An open vessel is needed to hold 500 mL of solvent above a filter membrane, with its volume readable every 100 mL from 200 mL up, true within 5%. Taking its flat lower face as zero, it stands on a mating flange 74 mm across with an open centre of about 36 mm and grips the rim of a 47 mm membrane; a clamp's fork with a 63 mm gap presses down on it at 13.5 mm with 49 N, on the centre line at both sides, and needs free height up to 35 mm; a shelf limits it to 228 mm. It meets acetonitrile, methanol and ethanol, is autoclaved at 121 °C, and is wanted 6,000 times a year.

Readable levels, solvents and steam lead to borosilicate glass. The fork's gap sets the neck at 60 mm outside and 51 mm inside. Taken straight up, that bore would need 245 mm for 500 mL, which is over the limit. So above 41 mm the wall widens to a cup 95 mm across, and the whole is 168 mm tall.

The flange is tooled on heavy tube, 74 mm across and 13.5 mm thick, and the bore narrows through it to 36 mm. A small lead-in leaves a 5 mm grip on a 47 mm membrane. The cup is then blown out to a 3 mm wall and its rim beaded to 100 mm. The face is ground flat after annealing.

Five lines mark 200 to 600 mL. They are 16.1 mm apart, because 100 mL fills that height of the 89 mm bore. They are wheel-cut 0.35 mm deep, so solvent can't wash them off.

The part in CadQuery (millimetres):

```python
"""Funnel."""

from math import pi
import cadquery as cq

FLANGE_R, FLANGE_T, FLANGE_EDGE = 37, 13.5, 2
BORE_R = 18  # open part for a 47 mm filter disc; the flat faces take 50 and 60 mm discs too
FUNNEL_H, FUNNEL_R, RIM_R, RIM_H = 168, 47.5, 50, 6
FUNNEL_WALL, NECK_WALL = 3, 4.5
NECK_R, NECK_H = 30, 41
MARK_LOW, MARK_STEP = 65.7, 100e3 / (pi * (FUNNEL_R - FUNNEL_WALL) ** 2)  # 200 mL, and each 100 mL more
MARK_HEIGHTS = [MARK_LOW + MARK_STEP * i for i in range(5)]
MARK_L = 20
MARK_W = 1.2
MARK_DEPTH = 0.35


def outline(points):
    """A flat face through (x, y) corners; (x, y, r) rounds that corner."""
    corners = [p[:2] for p in points]
    face = cq.Sketch().polygon(corners + corners[:1])
    for x, y, r in (p for p in points if len(p) == 3):
        face = face.reset().vertices(cq.selectors.NearestToPointSelector((x, y, 0))).fillet(r)
    return face.reset()


def turned(profile):
    """The solid that an (r, z) profile sweeps about Z, closed to the axis at both ends."""
    start = [(0, profile[0][1])] if profile[0][0] else []
    end = [(0, profile[-1][1])] if profile[-1][0] else []
    return (
        cq.Workplane("XZ")
        .placeSketch(outline(start + profile + end))
        .revolve(360, (0, 0, 0), (0, 1, 0))
    )


def funnel_profiles(stock=0):
    """Outside and room of the funnel; stock is left on the face for grinding."""
    rim, inside, throat = FUNNEL_H - RIM_H, FUNNEL_R - FUNNEL_WALL, NECK_R - NECK_WALL
    outside = [(BORE_R, -stock), (FLANGE_R, -stock, 1), (FLANGE_R, FLANGE_T, FLANGE_EDGE), (NECK_R, FLANGE_T, 1.5), (NECK_R, NECK_H, 4),
               (FUNNEL_R, NECK_H + 7, 16), (FUNNEL_R, rim - 2, 3), (RIM_R, rim, 2.5), (RIM_R, FUNNEL_H, 3), (inside + 2, FUNNEL_H)]
    room = [(BORE_R + 1.5, -1), (BORE_R, 0.5), (BORE_R, 4, 5), (throat, FLANGE_T + 4, 12), (throat, NECK_H + 2.5, 8),
            (inside, NECK_H + 9.5, 13), (inside, FUNNEL_H - 2, 3), (inside + 3, FUNNEL_H + 1)]
    return outside, room


outside, room = funnel_profiles()
funnel = turned(outside).cut(turned(room))

# graduation marks
mark = (
    cq.Workplane("XY")
    .center(0, -RIM_R / 2)
    .rect(MARK_L, RIM_R)
    .extrude(MARK_W)
    .cut(cq.Workplane("XY").circle(FUNNEL_R - MARK_DEPTH).extrude(MARK_W))
)
for z in MARK_HEIGHTS:
    funnel = funnel.cut(mark.translate((0, 0, z)))

result = funnel
```
